This is the left half of a quadcopter's fuselage skin. It meets the right half on the centre plane. Coordinates are fuselage axes: X forward, Y left, Z up, in mm.

- Deck ears at y 54.6 take M3 screws at (x, z) = (111, −12), (78, 5) and (−64, −3).
- Arm roots seat at (142, 44, −45), facing 64° from X and 12° down, and at (−145, 34, 61), facing 126°, level. Four M3 screws clamp each to a metal yoke inside. Up to 15.8 N·m passes through.
- The leg socket seats at y 57.6, with M3 screws at x −31 and 19, z −66 and −50. Behind them stand the ends of two metal beams, 8 × 24.4 mm. The beams run across to the other half's seat and don't touch the deck. The leg's skid lies at y 156. The aircraft weighs 7.4 kg, and 9 kg with its heaviest payload.
- Screwed panels close openings of 104 × 56 mm on top and 136 × 58 mm below. A hatch, a nose cover and a tail bay close the rest.
- The payload's mount is screwed on from below at (x, y) = (140, 14), with an M3 screw into the front yoke, and at (60, 33), with a 2.9 mm thread-forming screw into this skin. A horn of the front yoke, 24 mm wide and 7 mm high, comes out through the chin at z −38 to steady the mount.
- Outdoor use, in driven rain.

The arms' moments and the spreading load of the legs have metal behind them. The weight on landing has not: it passes through the skin, from the leg seat to the deck's ears. Three times the full weight on one leg is 3 × 9 × 9.81 = 265 N. The skid stands outside the seat, so the beams lever on the far seat, and the near one bears 265 × (156 + 57.6) / (2 × 57.6) = 491 N. Over the seat's length of 64 mm, a 1.8 mm wall bears that at 4.3 MPa in shear. Even if one M3 screw took it all, the 2.4 mm of wall and boss round it would see 491 / (3 × 2.4) = 68 MPa, and moist PA6-GF30 stands about 100 MPa. So PA6-GF30, injection moulded with a 1.8 mm wall, carries the landing, keeps its shape and sheds water. At the arm roots the wall lies between root and yoke and is squeezed rather than bent.

The mould opens sideways from the centre plane, so roof and belly slope by 1°. Along the seam a tongue 0.9 mm thick and 1.6 mm long enters a rebate in the other half, which lines the two up and breaks the path of the rain.

Under the hatch and the nose cover the edge steps inward to a 1.4 mm lip, so those covers lie flush and overlap. Short bosses bridge the gap to the deck's ears. Pockets inside the leg seat hold the beams' ends while the socket is screwed on. Ribs behind the panel edges take thread-forming screws. The holes that run across the mould's pull are drilled after moulding: the angled ones at the arm roots, the pilots in the ribs and the mount's hole in the belly.

The model, in CadQuery:

```python
"""Left shell."""

from math import cos, radians, sin, tan
import cadquery as cq

SIDES = (1, -1)
CLEAR = {3: 3.4}
PILOT = {2.2: 1.75, 2.9: 2.3}  # thread-forming screws
DRAFT = 1
SHUT_OFF = 3
SHUT_SLOPE = tan(radians(SHUT_OFF))
WALL = 1.8
LIP = 4
LIP_WALL = 1.4


def way(heading, rise=0):
    """Unit vector, heading degrees from +X toward +Y and rise degrees above that plane."""
    h, r = radians(heading), radians(rise)
    return cq.Vector(cos(r) * cos(h), cos(r) * sin(h), sin(r))


def facet(at, heading, rise=0, lean=0):
    """A flat of the skin through a point; lean turns its normal about Y, from up toward forward."""
    x, y, z = way(heading, rise).toTuple()
    c, s = cos(radians(lean)), sin(radians(lean))
    return cq.Plane(origin=at, normal=(x * c + z * s, y, z * c - x * s))


def through(a, b, c):
    """A flat of the skin through three corners, anticlockwise from outside."""
    a, b, c = cq.Vector(a), cq.Vector(b), cq.Vector(c)
    return cq.Plane(origin=a.toTuple(), normal=(b - a).cross(c - a).toTuple())


HALF, BELLY, TAIL, WAIST = 57, -75, -170, 20
RIDGE_X, RIDGE_Z, SHOULDER_Z, BACK_SLOPE, BROW_SLOPE, NOSE_LEAN = 66, 122, 113, 6, 4, 12
CHIN, NOSE_CORNER, NOSE_FLOOR, NOSE_TOP = (167, 0, -48), (165, HALF, 55), -19, 92
ARMS = [  # root, heading, rise, heading of the fold
    ((142, 44, -45), 64, -12, 64 + 90),
    ((-145, 34, 61), 126, 0, 126 - 90),
]
FLANK = [facet((0, HALF, 0), 90), facet((0, HALF, WAIST), 90, 3)]
CORNER_HEADING = 48
CORNER = facet(NOSE_CORNER, CORNER_HEADING, 0, NOSE_LEAN)
HULL = [
    *FLANK, CORNER,
    facet((0, 0, BELLY), 90, DRAFT - 90), facet((0, HALF, -63), 90, -53),
    facet((RIDGE_X, 0, RIDGE_Z), 90, 90 - DRAFT, -BACK_SLOPE), facet((RIDGE_X, 52, SHOULDER_Z), 90, 56, -BACK_SLOPE),
    facet((RIDGE_X, 0, RIDGE_Z), 90, 90 - DRAFT, BROW_SLOPE), facet((RIDGE_X + 10, 52, SHOULDER_Z), 90, 56, BROW_SLOPE),
    facet((TAIL, 0, 0), 180 - DRAFT), facet(CHIN, DRAFT, 0, NOSE_LEAN),
    *(facet(root, heading, rise) for root, heading, rise, _ in ARMS),
]
NOSE = [facet((94, HALF, 0), 89.3), facet((94, HALF, WAIST), 89.3, 3), CORNER, facet(CHIN, 0, 0, NOSE_LEAN)]
CHEEK_A, CHEEK_B, CHEEK_C = (17, 55, 57), (88, 57, 20), (88, 61, 35)
CHEEK_D, CHEEK_E, CHEEK_F = (34, 60, 64), (61, 52, 104), (126, 53, 92)
CHEEK = [
    through(CHEEK_A, CHEEK_C, CHEEK_B), through(CHEEK_C, CHEEK_D, CHEEK_E), through(CHEEK_A, CHEEK_E, CHEEK_D),
    through(CHEEK_B, CHEEK_C, CHEEK_F), facet((0, 46, 0), -90), facet((0, 0, 106), 0, 90),
]
LEG_PAD, LEG_PAD_SIZE, LEG_BOLTS = (-6, 57.6, -58), (64, 30), (50, 16)
BLISTER = [
    facet(LEG_PAD, 90), facet((0, 30, 0), -90),
    *(facet((LEG_PAD[0] + s * LEG_PAD_SIZE[0] / 2, LEG_PAD[1], 0), 90 - s * 80) for s in SIDES),
    *(facet((0, LEG_PAD[1], LEG_PAD[2] + s * LEG_PAD_SIZE[1] / 2), 90, s * 88) for s in SIDES),
]
SKINS = {"hull": (HULL, 6), "nose": (NOSE, 6), "cheek": (CHEEK, 0), "blister": (BLISTER, 0)}  # flats, edge radius
HATCH_LINE = [(-200, 84), (-115, 82), (-67, 80), (-32, 68), (4, 49), (64, 116), (64, 150), (-200, 150)]
NOSE_LINE = [(240, NOSE_TOP), (133, NOSE_TOP), (99, 36), (94, 12), (127, NOSE_FLOOR), (240, NOSE_FLOOR)]
BAY_LINE = [(-200, -13), (-200, -110), (-47, -110), (-47, -23), (-126, 14)]
DECK_SCREWS = [(78, 5), (111, -12), (-64, -3)]
BAY_LUG = (-103, 15)
NOSE_SCREWS = [(158, 80), (136, 0)]
CHEEK_WELL = (63, 100)
HATCH_LIP_TOP = 97
LAP = 3
SEAM_LAP = 1.6
MOUNT_REAR_BOLT = (-20, 33)
MOUNT_FRONT_BOLT = (140, 14)
# Place, opening, and the place and size of the screws along the left edge
TOP = (
    cq.Location((RIDGE_X, 0, RIDGE_Z), (0, 1, 0), BROW_SLOPE) * cq.Location((63, 0, 0)),
    (104, 56),
    [(-50, 33, 2.2), (-8, 33, 2.2), (46, 33, 2.2)],
)
KEEL = (
    cq.Location((40, 0, BELLY), (0, 1, 0), 180),
    (136, 58),
    [(-60, 33, 2.2), (4, 33, 2.2), (50, 33, 2.2), (*MOUNT_REAR_BOLT, 2.9)],
)
PAD_DEPTH = 8.5
ROOT_BOLTS = [(y, z) for y in (-21, 21) for z in (-11.5, 11.5)]
WIRE_WAY = 14
ROOT_DOWELS = [(-17, z) for z in (-9, 9)]
BEAM_Z = (-70.4, -46)
BEAM_END = 8
HORN_Z = -38
HORN_HALF = 12
NOSE_TABS = [[(151, 94), (153, 75), (163, 75), (165, 94)], [(102, 3), (111, -6), (141, -5), (141, 5)]]
HASP_Z = 64
NIB = (1.5, 6, 5)
DECK_EAR_Y = 54.6


def block(x, y, z):
    return cq.Workplane("XY", origin=(x[0], y[0], z[0])).box(x[1] - x[0], y[1] - y[0], z[1] - z[0], centered=False)


def within(flats, depth=0):
    """What lies depth or more behind all the flats."""
    solid = block((-260, 260), (-90, 90), (-160, 160))
    for flat in flats:
        outside = cq.Workplane(flat).workplane(offset=-depth).box(2000, 2000, 2000, centered=(True, True, False))
        solid = solid.cut(outside)
    return solid


def skin(name, depth=0):
    """The left half of a faceted body with rounded edges, depth under its outer face."""
    flats, radius = SKINS[name]
    if not radius:
        return within(flats, depth)
    core = within([*flats, facet((0, -20, 0), -90)], radius).solids().val()
    shells = core.shell([], radius - depth).Shells()
    outer = cq.Solid.makeSolid(max(shells, key=lambda s: s.Area()))
    return cq.Workplane(obj=outer).intersect(block((-300, 300), (0, 100), (-200, 200)))


def across(corners, grow=0):
    """A side-view outline, drawn right through the fuselage."""
    side = cq.Workplane("XZ").polyline(corners).close()
    if grow:
        side = side.offset2D(grow, "intersection")
    return side.extrude(80, both=True)


def rod(at, d, length, taper=0):
    """A round bar or cone, inward from the left side."""
    at, inward = cq.Vector(at), cq.Vector(0, -1, 0)
    if taper:
        return cq.Solid.makeCone(d / 2, d / 2 - length * tan(radians(taper)), length, at, inward)
    return cq.Solid.makeCylinder(d / 2, length, at, inward)


def drill(place, d, depth):
    """A drilled hole with its 118 degree point, along the Z of its place."""
    r = d / 2
    half = [(0, -0.5), (r, -0.5), (r, depth), (0, depth + r / tan(radians(59)))]
    return cq.Workplane("XZ").polyline(half).close().revolve(360, (0, 0, 0), (0, 1, 0)).val().moved(place)


def panel_opening(panel, reach=6):
    """The left half of the opening under a panel; its ends have draft."""
    place, opening, _ = panel
    x, y = opening[0] / 2, opening[1] / 2
    mouth = x + (y - 3 + LAP + 1) * SHUT_SLOPE
    corners = [(-mouth, -LAP - 1), (mouth, -LAP - 1), (x, y - 3), (x - 3, y), (3 - x, y), (-x, y - 3)]
    return cq.Workplane("XY", origin=(0, 0, -5)).polyline(corners).close().extrude(5 + reach).val().moved(place)


def panel_ribs(panel, inside):
    """A rib behind each of a panel's screws."""
    place, opening, screws = panel
    ribs = []
    for x, _, size in screws:
        rib = (
            cq.Workplane("XZ", origin=(x, 62, 0))
            .rect(size + 3.2, 2 * PAD_DEPTH + 1)
            .extrude(62 - opening[1] / 2 - 0.8, taper=DRAFT)
        )
        ribs.append(cq.Workplane(obj=rib.val().moved(place)).intersect(inside))
    return ribs


def nose_y(x, z):
    """Where the nose cover's left side lies."""
    return min(
        flat.origin.y - ((x - flat.origin.x) * flat.zDir.x + (z - flat.origin.z) * flat.zDir.z) / flat.zDir.y
        for flat in NOSE[:2]
    )


def horn_notch():
    """Where the front yoke's horn passes the chin; it widens toward the seam."""
    end, half = HORN_HALF + 0.6, 3.7
    corners = [
        (y, HORN_Z + s * (half + (end - y) * SHUT_SLOPE))
        for y, s in ((-LAP - 1, -1), (end, -1), (end, 1), (-LAP - 1, 1))
    ]
    return cq.Workplane("YZ", origin=(150, 0, 0)).polyline(corners).close().extrude(40)


def seam_lap(outer, inner, length):
    """The layer of the wall between two skins, drawn along Y from the seam."""
    whole, core = (
        cq.Workplane(obj=cq.Solid.extrudeLinear(body.faces("<Y").val(), cq.Vector(0, length, 0)))
        for body in (outer, inner)
    )
    return whole.cut(core)


under = WALL + 0.15
hull_middle = skin("hull", WALL / 2)
hull_inside = skin("hull", WALL)
nose_inside = skin("nose", under + LIP_WALL)

part = skin("hull").union(skin("cheek")).union(skin("blister"))
part = part.cut(hull_inside).cut(skin("cheek", WALL)).cut(skin("blister", WALL))

# The left shell's tongue runs in a rebate of the right one
part = part.union(seam_lap(hull_middle, hull_inside, -SEAM_LAP).cut(across(HATCH_LINE, LIP)))

# A stepped lip runs under the hatch and under the nose cover, with a tab at each screw
hatch_lip = across(HATCH_LINE, LIP - 1).cut(across(HATCH_LINE, -LIP))
hatch_lip = hatch_lip.intersect(block((TAIL, 90), (0, 70), (0, HATCH_LIP_TOP)))
nose_lip = across(NOSE_LINE, LIP - 1).cut(across(NOSE_LINE, -LIP))
for tab in NOSE_TABS:
    nose_lip = nose_lip.union(across(tab))
nose_lip = nose_lip.intersect(block((80, 166), (40, 70), (-6.5, 100)))

part = part.union(hull_middle.intersect(hatch_lip).cut(skin("hull", under + LIP_WALL)))
part = part.union(hull_middle.intersect(nose_lip).cut(nose_inside))
part = part.cut(across(HATCH_LINE).cut(skin("hull", under).intersect(hatch_lip)))
part = part.cut(across(NOSE_LINE))
part = part.union(skin("nose", under).intersect(nose_lip).cut(nose_inside))
part = part.cut(across(BAY_LINE))
part = part.cut(horn_notch())

rib_limit = hull_middle.union(skin("blister", WALL / 2))
for panel in (TOP, KEEL):
    part = part.cut(panel_opening(panel))
    for rib in panel_ribs(panel, rib_limit):
        part = part.union(rib)

for x, z in NOSE_SCREWS:
    part = part.union(rod((x, nose_y(x, z) - under - 0.7, z), 5.2, 5, DRAFT))
    part = part.cut(rod((x, HALF, z), PILOT[2.2], 14))

x, z = BAY_LUG
part = part.union(rod((x, HALF - 1, z), 5.2, 4.5, DRAFT))
part = part.cut(rod((x, HALF + 1, z), PILOT[2.2], 8))

for side in SIDES:  # a pocket takes each leg beam's end
    x = LEG_PAD[0] + side * LEG_BOLTS[0] / 2
    size = (BEAM_END + 0.2, BEAM_Z[1] - BEAM_Z[0] + 0.4)
    pocket = (
        cq.Workplane("XZ", origin=(x, LEG_PAD[1] - WALL, LEG_PAD[2] - 0.1))
        .rect(*size)
        .offset2D(LIP_WALL)
        .moveTo(0, 0)
        .rect(*size)
        .extrude(LAP)
    )
    part = part.union(pocket)
for i in SIDES:
    for j in SIDES:
        x, z = LEG_PAD[0] + i * LEG_BOLTS[0] / 2, LEG_PAD[2] + j * LEG_BOLTS[1] / 2
        part = part.cut(rod((x, HALF + 1, z), CLEAR[3], 3))

nib = [(TAIL + 0.5, HASP_Z), (TAIL - NIB[0], HASP_Z), (TAIL - NIB[0], HASP_Z + 1), (TAIL + 0.5, HASP_Z + NIB[2])]
part = part.union(cq.Workplane("XZ", origin=(0, NIB[1] / 2, 0)).polyline(nib).close().extrude(NIB[1] / 2))

well = cq.Workplane(obj=rod((CHEEK_WELL[0], HALF, CHEEK_WELL[1]), 5, 10, 3))
part = part.cut(well.cut(skin("hull", WALL / 3)))

for x, z in DECK_SCREWS:
    part = part.union(rod((x, HALF - 1, z), 7, HALF - 1 - DECK_EAR_Y))
    part = part.cut(rod((x, HALF + 1, z), CLEAR[3], 5))

# The holes for screws, dowels and wires in the shell under each hinge root
for root, heading, rise, fold in ARMS:
    place = cq.Plane(origin=root, xDir=way(fold).toTuple(), normal=(-way(heading, rise)).toTuple()).location
    for at in ROOT_BOLTS + ROOT_DOWELS:
        part = part.cut(drill(place * cq.Location((*at, 0)), CLEAR[3], WALL + 1))
    part = part.cut(drill(place, WIRE_WAY, WALL + 1))

for place, _, screws in (TOP, KEEL):
    for x, y, size in screws:
        part = part.cut(drill(place * cq.Location((x, y, -0.5), (1, 0, 0), 180), PILOT[size], PAD_DEPTH))

part = part.cut(drill(cq.Location((*MOUNT_FRONT_BOLT, BELLY)), CLEAR[3], WALL + 1))

result = part
```
